A robot's carrier slides on a column and is set to height by hand. This screw hangs from a bracket on the column and lifts the carrier. Heights count from the bracket's underside.

- Bracket: 12 mm thick, with a reamed 20 mm hole.
- Two collars, 11 mm high with a 20.05 mm bore, hold the screw in the bracket: one on top of it, one 0.6 mm below it. Each is fixed by a 5 mm cross pin at half its height.
- Nut on the carrier: M20 × 2.5, 44 mm long. Its top face travels from 217 mm to 42 mm below the datum.
- Load while the clamp is slack: about 500 N, hanging.
- One person turns it from above with a common spanner.
- Indoors; 1,200 a year.

The load is small: 500 N on the 16.4 mm neck is 2.4 MPa. Free-cutting steel is therefore enough, and it threads cleanly on the lathe. Travel sets the lengths. The thread ends 34 mm below the bracket, 8 mm above the nut's highest position. The screw's foot is 246 mm below, which leaves 29 mm in the nut at its lowest, well over one diameter.

A 6 mm long neck, turned below the thread's root, lets the threading tool run out. Above it the journal is 19.92 mm, so it turns freely in the reamed hole. Two 5 mm cross holes take the collar pins, at 17.5 mm above and 6.1 mm below the datum. The top 14 mm is milled to a 14 mm square, the largest round figure that still has full corners on this bar. It starts 1 mm above the upper collar, so a spanner gets its full height. Blackening is enough indoors.

The model, in CadQuery:

```python
"""Height screw. z = 0 is its foot, 246 mm below the bracket's underside.

COLUMN_TOP, SCREW_Z and COLLAR_Z count from the table that the robot stands on; COLUMN_TOP is the bracket's underside.
"""

import cadquery as cq

COLUMN_TOP = 754
SCREW_D = 20
SCREW_Z = (508, 792)
SCREW_SQUARE = 14
BRACKET_T = 12
COLLAR_H = 11
COLLAR_Z = (COLUMN_TOP + BRACKET_T, COLUMN_TOP - COLLAR_H - 0.6)

SCREW_L, SCREW_THREAD, SCREW_NECK, SQUARE_L = SCREW_Z[1] - SCREW_Z[0], 212, (16.4, 6), 14
SCREW_PIN_HOLES = [(0, z + COLLAR_H / 2 - SCREW_Z[0]) for z in COLLAR_Z]
SCREW_PIN_D = 5


def screw_profile():
    r, journal, neck = SCREW_D / 2, SCREW_D / 2 - 0.04, SCREW_NECK[0] / 2
    return [(0, 0), (neck, 0), (r, r - neck), (r, SCREW_THREAD), (neck, SCREW_THREAD), (neck, SCREW_THREAD + SCREW_NECK[1]),
            (journal, SCREW_THREAD + SCREW_NECK[1]), (journal, SCREW_L - 1), (journal - 1, SCREW_L), (0, SCREW_L)]


square_cut = (
    cq.Workplane("XY", origin=(0, 0, SCREW_L - SQUARE_L))
    .circle(SCREW_D)
    .rect(SCREW_SQUARE, SCREW_SQUARE)
    .extrude(SQUARE_L)
)
pin_holes = cq.Workplane("YZ").pushPoints(SCREW_PIN_HOLES).circle(SCREW_PIN_D / 2).extrude(SCREW_D, both=True)

screw = (
    cq.Workplane("XZ")
    .polyline(screw_profile())
    .close()
    .revolve(360, (0, 0, 0), (0, 1, 0))
    .cut(square_cut)
    .cut(pin_holes)
)

result = screw
```
